Inside a palletizing robot's frame, a 120 × 110 mm circuit board stands on a flat steel plate and needs a cover that keeps out dust and damp. Heights are from the plate's front. A rubber gasket between plate and cover is squeezed to 1.6 mm. The board's front is at 9.6 mm, and its eight M12 sockets have sealing shoulders at 22.6 mm, with 16 mm of thread beyond for a 3 mm nut. They stand in two rows, 10 and 38 mm above the board's centre, at 13 and 39 mm to each side. M5 screws come from behind the plate on a 130 × 120 mm rectangle. Cable screens end on the sockets' shells, so the cover should join these electrically. One per robot, 300 a year.

The sockets seal against the cover's inside, so that face has to be flat and at the right height. A folded sheet box would have open corners and uncertain depth, and 300 a year doesn't justify a casting die. I mill it from flat bar, 142 × 132 × 24 mm, in one set-up from the open side.

The pocket is 127 × 117 mm and 21 deep, which puts its floor at the sockets' shoulders. It leaves 3 mm of face, thin enough for the nuts, and a 7.5 mm rim for the gasket. The pocket's 9 mm corners leave metal for the four blind M5 threads, with about 3.3 mm between thread and pocket. No screw passes into the room, so none can leak. The eight socket holes are 12.2 mm. The 6061-T6 stays unpainted, so that shells and nuts make contact with it.

The model, in CadQuery:

```python
"""Board box. x and y are from the board's centre, with y up; z = 0 is the open rim, 1.6 mm in front of the plate, and z runs away from the plate."""

import math
import cadquery as cq


def corners_of(length, width):
    return [(a * length / 2, b * width / 2) for a in (-1, 1) for b in (-1, 1)]


PITCH = {3: 0.5, 4: 0.7, 5: 0.8, 6: 1, 8: 1.25, 10: 1.5, 12: 1.75, 16: 2}
BOX_SIZE, BOX_ROOM, BOX_CORNER, BOX_SCREWS, BOX_H, BOX_T = (142, 132), (127, 117), 9, (130, 120), 24, 3
AXIS_PLUGS = {"J2": (39, 10), "J3": (-39, 38), "J4": (39, 38), "J5": (13, 38), "J6": (-13, 38)}
SUPPLY_PLUGS = {"J1": (13, 10), "J7": (-13, 10), "J8": (-39, 10)}
BOARD_PLUGS = AXIS_PLUGS | SUPPLY_PLUGS


def drill_point(d, angle=140):
    return d / 2 / math.tan(math.radians(angle / 2))


def tap_drill(thread, depth):
    """Diameter and depth of the hole under a thread."""
    return round(thread - PITCH[thread], 1), depth + 2 * PITCH[thread]


def tapped(d, depth):
    """What a tapped hole takes away, from the rim up."""
    core, deep = tap_drill(d, depth)
    return (
        cq.Workplane("XZ")
        .polyline([(0, -1), (d / 2, -1), (d / 2, depth), (core / 2, depth), (core / 2, deep), (0, deep + drill_point(core))])
        .close()
        .revolve(360, (0, 0), (0, 1))
        .val()
    )


blank = cq.Workplane("XY").box(*BOX_SIZE, BOX_H, centered=(True, True, False))

room = cq.Workplane("XY").rect(*BOX_ROOM).extrude(BOX_H - BOX_T).edges("|Z").fillet(BOX_CORNER)

screw = tapped(5, 13)
box_screws = cq.Workplane("XY").pushPoints(corners_of(*BOX_SCREWS)).eachpoint(lambda spot: screw.moved(spot))

sockets = (
    cq.Workplane("XY")
    .workplane(offset=BOX_H - BOX_T - 1)
    .pushPoints(list(BOARD_PLUGS.values()))
    .circle(12.2 / 2)
    .extrude(BOX_T + 2)
)

result = blank.cut(room).cut(box_screws).cut(sockets)
```
